A portable vacuum pump is carried in one bare hand by a handle on top of its aluminium motor frame. We need 3,000 handles a year.

Positions are from the midpoint between the two screw holes, on the seat.

- Seat: flat, level, 25 mm wide, reaching 37 mm forward and 61 mm back.
- Holes: M4, tapped through 7 mm of frame, 30 mm forward and 30 mm back. 
- Room: a valve stands 62 mm forward and a motor shield 61 mm back. Between seat and valve, everything lies below seat level.
- Hand: four fingers, about 80 mm across and 22 mm thick.
- Load: 250 N upward at the middle of the grip when the pump is snatched up. The pump is nose-heavy, so the front screw takes about 210 N of it.
- Surroundings: a room of 5 to 40 °C; the frame may run 70 °C warmer.

The hand needs a cool grip on a hot frame, and the grip must take 250 N. I mould it in PA6-GF30, which conducts heat poorly. As a simple beam over 88 mm, the 25 × 5.5 mm grip sees 250 × 88 / 4 / 126 mm³ = 44 MPa. That is about where unfilled, moist nylon yields, hence the glass.

The handle is a closed loop, 97 mm long and 49.5 mm high. Its 4.5 mm foot overhangs the seat by 11.5 mm in front. Two hexagon screws on thick washers hold it from inside the opening, where a spanner reaches them from the side.

The opening is 39.5 mm high in the middle and still about 33 mm over the screw heads, so fingers pass. In a handle 10 mm lower they would clear the heads by only 1 mm, and these are steel, nearly as hot as the frame: up to 110 °C, which burns at a touch. So I also put a push-on nylon cap on each head once the screw is tight, 2 mm thick and with a brim that covers the washer. That leaves 9 mm under the fingers. The caps get hot too, but pass their heat to the skin far more slowly than bare steel.

The mould parts at mid-width, with 0.55° of draft each way and edges rounded 1.2 mm for the hand. Rounded corners avoid thick lumps that would sink. The two 4.5 mm screw holes lie across the pull and need slides.

CAD program (build123d, mm):

```python
"""Handle, with y up and its width along z. The origin is midway between the screw holes, on the seat."""

from build123d import *

HANDLE_SCREWS = 60
HANDLE_L, HANDLE_H, HANDLE_W, HANDLE_T, GRIP_T = 97, 49.5, 25, 4.5, 5.5  # so high that fingers clear the hot, capped screw heads by 9
CUT = Mode.SUBTRACT


def handle_loop(inset, top, corner):
    foot = HANDLE_L / 2 - inset
    with BuildSketch() as sketch:
        with BuildLine():
            Polyline((2 - foot, top - 3), (-foot, inset), (foot, inset), (foot - 2, top - 3))
            ThreePointArc((foot - 2, top - 3), (0, top), (2 - foot, top - 3))
        make_face()
        fillet(sketch.vertices(), corner)
    return sketch.sketch


with BuildPart() as part:
    extrude(handle_loop(0, HANDLE_H, 7.5), amount=HANDLE_W / 2, taper=0.55)
    extrude(Plane.XY.offset(HANDLE_W / 2) * Rot(0, 180, 0) * handle_loop(HANDLE_T - 0.12, HANDLE_H - GRIP_T, 4.5), amount=HANDLE_W / 2, taper=0.55, mode=CUT)
    fillet(part.edges().group_by(Axis.Z)[-1], 1.2)
    mirror(about=Plane.XY)
    with Locations(Plane.XZ), GridLocations(HANDLE_SCREWS, 0, 2, 1):
        Hole(4.5 / 2, HANDLE_T + 1)

result = part.part
```
